People step on the hatch of this vehicle's deck in wet boots, and crates slide on bare paint. Cover the hatch with a non-slip surface in separate panels, so that a torn one can be changed alone. This is the panel for the three middle rows.

The hatch is 501 mm wide, and the rows repeat every 442 mm. From the hatch's centre line and the row's rear edge, countersunk M4 screws with flush 9 mm heads stand at x = ±238, y = 110.5 and 331.5. They must come out without lifting the panel. The surface sees sun, rain, mud and −10 to 40 °C. Ninety panels a year.

Closed-cell EVA foam, as used on boat decks, grips when wet, takes up no water and sticks to painted aluminium. A 2 mm sheet is enough, since the hatch below carries the load; thicker foam would let a crate's feet sink and rock.

The panel is 501 mm wide, flush with the hatch's edges, and 439 mm long. That leaves a 3 mm joint to the next row, so neighbours don't push each other up when the foam swells in the heat, and a blade can get under one panel to peel it.

Four 10 mm holes clear the 9 mm screw heads by half a millimetre all round, and leave 7.5 mm of foam to the side edge. The screws are symmetrical within the row, so one panel fits all three rows, either way round. A laser cuts outline and holes in one pass; 90 a year wouldn't repay a cutting die.

CAD program (FreeCAD, mm):

```python
"""Centre mat."""

import FreeCAD as App
import Part
from FreeCAD import Vector

SIDES = (1, -1)
MAT_T = 2
RIVET_NUT = (6, 9)
MAT_X, MAT_PITCH, MAT_GAP = 252, 442, 3
HATCH_SCREW_X = 238
HATCH_SCREWS = [(s * HATCH_SCREW_X, MAT_PITCH * (k + 0.5) / 2) for s in SIDES for k in range(2)]


def holes(diameter, points, thickness):
    return [Part.makeCylinder(diameter / 2, thickness + 2, Vector(x, y, -thickness / 2 - 1)) for x, y in points]


x0 = -MAT_X
x1 = MAT_X
thickness = MAT_T

panel = Part.makeBox(
    x1 - x0 - MAT_GAP,
    MAT_PITCH - MAT_GAP,
    thickness,
    Vector(x0 + MAT_GAP / 2, MAT_GAP / 2, -thickness / 2),
)
panel = panel.cut(holes(RIVET_NUT[1] + 1, HATCH_SCREWS, thickness))

result = panel
Part.show(result)
```
